Two hand-turned air capacitors tune a 100 W, 13.56 MHz matching unit, and each needs a part that carries the rear end of its rotor and stator; 600 are needed a year. Measured from the rotor axis, the part takes an M6 pivot screw on the axis, adjustable lengthwise; two M4 stator rods with 9 mm washers, 26 mm to each side and 26 mm below; the M3 end thread of the rotor's terminal bar, 37 mm above; and a steel foot with M3 threads 9 mm to each side and 38 mm below, whose 30 mm wide upright ends 32.5 mm below the axis. The rotor presses on the pivot with up to 30 N and its vane gaps are as small as 0.455 mm, the rods reach 2 kV peak against the earthed foot in room air, and space ends 37 mm to each side, 47 mm below and 41.7 mm above.

The plate has to insulate the stator rods and hold the pivot still, so it is milled from 5 mm glass-epoxy laminate, which does both without separate insulators.

**Stiffness.** The bar holds it 37 mm above the pivot and the foot 38 mm below. Taken as a plain beam 68 mm wide, it bends by 30 × 75³/(48 × 18,000 × 708) = 0.02 mm, small beside the 0.455 mm vane gap.

**Insulation.** The rod washers stay 8.3 mm from the nearest corner of the foot. At 2 kV peak that is ample in air.

**Holes.** The pivot hole is a plain 6.1 mm, so the M6 screw slides through and a nut on each face can set and lock it. The rods get 4.2 mm holes, the bar and foot screws 3.4 mm.

**Outline.** The 68 mm width surrounds the rods. Above the axis the plate narrows to 24 mm, since only the bar's single screw is held there. Its lower edge lies 45 mm below the axis, 2 mm clear of the floor, so the foot alone sets its height.

The model, in build123d:

```python
"""Rear frame."""

from build123d import *

SHEET = 1.52
CLEAR_M3 = 3.4
SHAFT_Z = 48.5
ROD_AT = 26
FRAME_W = 68
FRAME_T = 5
FRAME_TOP, FRAME_FOOT, FRAME_RIDGE = 41.5, 45, 24
STATOR_SPACER = (9.525, 4.2)
PIVOT_HOLE = 6.1
BUS_Z = 37
FOOT_SCREW = (9, 9)
RODS = [(-ROD_AT, -ROD_AT), (ROD_AT, -ROD_AT)]
FRAME_FEET = [(s * FOOT_SCREW[0], SHEET + FOOT_SCREW[1] - SHAFT_Z) for s in (-1, 1)]
bore = PIVOT_HOLE

x, ridge = FRAME_W / 2, FRAME_RIDGE / 2
with BuildPart() as frame:
    with BuildSketch() as plate:
        Polygon((-x, -FRAME_FOOT), (x, -FRAME_FOOT), (x, 0), (ridge, FRAME_TOP), (-ridge, FRAME_TOP), (-x, 0), align=None)
        fillet(plate.vertices(), 4)
    extrude(amount=FRAME_T)
    Hole(bore / 2)
    with Locations(*RODS):
        Hole(STATOR_SPACER[1] / 2)
    with Locations((0, BUS_Z), *FRAME_FEET):
        Hole(CLEAR_M3 / 2)

result = frame.part
```
